Someone will sooner or later put a knee on the plastic battery cover of this tow tractor. The part stiffens that cover from below and passes 500 N to the steel rim around the bay. The rim's top is 923 mm above the floor, and its opening runs from x = 218 to 530. The cover's sunken underside lies at 945 mm and is flat from x = 178 to 422; behind that it rises to 953 mm. The inside of the cover's rear wall is at x = 547. In normal use the part must hang clear of the rim, so that the cover rests on its catches. Four go under each cover, side by side: 1,000 a year.

This is a straight beam in a gap of 22 mm, and a stock section does the job: 20 mm square aluminium tube with 2 mm walls, sawn to 354 mm. It needs no tool and no further machining. Its flat top gives a broad face for adhesive, 232 mm long, so the cover needs no screws. Behind the sunken part the tube runs free under the cover.

With 0.1 mm of glue the tube hangs 1.9 mm above the rim. A load bends the cover until the tube's ends land on the steel. They overlap the rim by 28 mm in front and 14 mm behind, and the rear end stays 3 mm off the cover's wall.

Between the rim's edges the span is 312 mm. A load of 500 N in the middle gives 39 N m, and with a section modulus of 787 mm³ the stress is 50 MPa, well below the yield of 6063-T6. The tube then sags by about 0.6 mm.

The part in CadQuery (millimetres):

```python
"""Lid tube. Bonded under the lid's dish; a load on the lid sets its ends down on the rim.

x is the vehicle's; y = 0 and z = 0 are the tube's own axis, which lies 934.9 above the floor.
"""

import cadquery as cq

LID_TUBE = 20
LID_TUBE_WALL = 2
LID_TUBE_XS = (190, 544)

x0, x1 = LID_TUBE_XS
bore = LID_TUBE - 2 * LID_TUBE_WALL

result = (
    cq.Workplane("YZ")
    .workplane(offset=x0)
    .rect(LID_TUBE, LID_TUBE)
    .rect(bore, bore)
    .extrude(x1 - x0)
)
```
